This flange joins a robot wrist's gear to the next link, 1,800 a year, and passes 47 Nm of torque and 70 Nm of tilt at a hard stop. From the link's face (z = 0, gear toward +z), the link has a 53 mm bore 7 mm deep, a radial M3 locating screw at 0° and z = -4.2, which goes in once the joint is on and twisted, and whose tip then stands 4.7 mm into the bore, and eight M3 hexagon screws with 6 mm washers on a 61 mm circle at 36, 72, 108, 152, 216, 252, 288 and 324°, which stand in place while the joint is put on and twisted 15°; a spanner tightens their 2.6 mm heads from the side, through the gap before a housing that starts at z = 7. Over the heads this housing is bored out to 73 mm, and the screws that hold the gear in it have their heads at z = 11.5. The gear's 50 mm ring starts at z = 7.5 with eight M3 screws on a 44 mm circle, and the flange also centres a 24 × 5 mm motor bearing ending there, a 20 × 3 mm oil seal and a 10 mm cable tube, backs a 70.5 mm bore seal ring, and gives access for grease.

Gear, bearing and seal must share one axis, so I turn the flange and bore their three seats in one chucking: 50 mm for the gear ring, 24.01 mm for the bearing, 20 mm for the seal. The bearing seat is 0.7 mm deeper than the bearing, which leaves room for a preload spring.

The rim is 3 mm thick. With the 2.6 mm heads that makes 5.6 mm. That is 1.4 mm short of the housing's end, so a spanner reaches the whole head from the side, and 5.9 mm stay free before the heads of the screws in the housing. Keyholes with 7 mm round ends pass the heads; 3.4 mm slots take the shanks after the twist. Only about 14 mm² then lies under each washer, and 3 kN of preload presses it with some 210 MPa. 7075-T6 bears that with ample margin.

The spigot is 52.94 mm across and 6 mm long, with a notch for the locating screw. The gear screws' heads sink 3.5 mm into its nose, beside an M3 grease hole. The outer lip, 76 mm across and 1.2 mm thick, backs the seal ring.

The part in CadQuery (millimetres):

```python
"""Small output flange. Z is the joint's axis, with the gear toward +z; the link's face, the brief's z = 0, lies at z = -46 here."""

import math
import cadquery as cq

seam = 38
face = -46
spigot = 26.5
play = 0.06
skirt = 35.2
bolt = 3
bolt_r = 30.5
flange = 3
twist = 15  # keyhole coupling, 8 x M3 in two groups
bolt_at = [*range(36, 144, 36), 152, *range(216, 360, 36)]  # the screw at 152 lets it fit one way only
gear = -38.5
spline_r = 25
out_bolts = 8
out_bolt_r = 22
sunk = 3.5
nose_seal = (14, 20, 3)
bearing = (15, 24, 5)
bush_d = 10
grease_r = 15

LIP = 1.2
SPIGOT_LENGTH = 6
GROOVE_DEPTH = 3.5
GROOVE_WIDTH = 3.05
LEAD_IN = 0.4
CLOSE = 0.01  # play of the fits that centre the wave generator
PRELOAD = 0.7
COUNTERBORE = 6
CLEARANCE = 3.4

nose = face - SPIGOT_LENGTH
front_bearing = gear - bearing[2]
seal_floor = front_bearing - PRELOAD - nose_seal[2]
keyhole_d = 2 * bolt + 1


def polar(r, degrees):
    return r * math.cos(math.radians(degrees)), r * math.sin(math.radians(degrees))


def broken(*corners):
    """A closed (r, z) profile; a corner's third number is its chamfer."""
    points = []
    for k, (r, z, *size) in enumerate(corners):
        for other in (corners[k - 1], corners[(k + 1) % len(corners)]) if size else ():
            share = size[0] / math.dist((r, z), other[:2])
            points.append((r + (other[0] - r) * share, z + (other[1] - z) * share))
        if not size:
            points.append((r, z))
    return points


def keyhole():
    """Heads and washers pass the round ends; a twist brings the shanks to the ends of the slots."""
    inner, outer = bolt_r - CLEARANCE / 2, bolt_r + CLEARANCE / 2
    slot = (
        cq.Workplane("XY", origin=(0, 0, face))
        .moveTo(inner, 0)
        .threePointArc((bolt_r, -CLEARANCE / 2), (outer, 0))
        .threePointArc(polar(outer, twist / 2), polar(outer, twist))
        .lineTo(*polar(inner, twist))
        .threePointArc(polar(inner, twist / 2), (inner, 0))
        .close()
        .extrude(flange)
    )
    end = (
        cq.Workplane("XY", origin=(0, 0, face))
        .moveTo(*polar(bolt_r, twist))
        .circle(keyhole_d / 2)
        .extrude(flange)
    )
    return slot.union(end)


def output_flange_profile():
    """The pilot of the circular spline and the seats of bearing and seal are bored in one chucking."""
    fit, outer, seal = spigot - play / 2, (bearing[1] + CLOSE) / 2, nose_seal[1] / 2
    floor, tube = front_bearing - PRELOAD, bush_d / 2
    return broken(
        (tube, nose), (fit, nose, LEAD_IN), (fit, face), (seam, face), (seam, face + LIP),
        (skirt, face + LIP), (skirt, face + flange, 0.3),
        (spigot, face + flange), (spigot, gear + 1.5), (spline_r, gear + 1.5, LEAD_IN), (spline_r, gear),
        (outer, gear, LEAD_IN), (outer, floor), (seal, floor, 0.3), (seal, seal_floor), (tube, seal_floor),
    )


part = cq.Workplane("XZ").polyline(output_flange_profile()).close().revolve(360, (0, 0, 0), (0, 1, 0))

hole = keyhole()
for a in bolt_at:
    part = part.cut(hole.rotate((0, 0, 0), (0, 0, 1), a))

# Notch in the spigot for the tip of the alignment screw
notch = (
    cq.Workplane("XY", origin=(spigot, 0, nose))
    .box(14, GROOVE_WIDTH, GROOVE_DEPTH, centered=(True, True, False))
    .edges("|Z")
    .fillet(1.25)
)
part = part.cut(notch)

# Screw holes, counterbored from the nose
nose_plane = cq.Workplane(cq.Plane(origin=(0, 0, nose), xDir=(1, 0, 0), normal=(0, 0, -1)))
part = (
    part.copyWorkplane(nose_plane)
    .polarArray(out_bolt_r, 180 / out_bolts, 360, out_bolts)
    .cboreHole(CLEARANCE, COUNTERBORE, sunk)
)
part = (
    part.copyWorkplane(nose_plane)
    .pushPoints([(grease_r, 0)])
    .cboreHole(3, COUNTERBORE, sunk)  # M3 grease hole
)

result = part
```
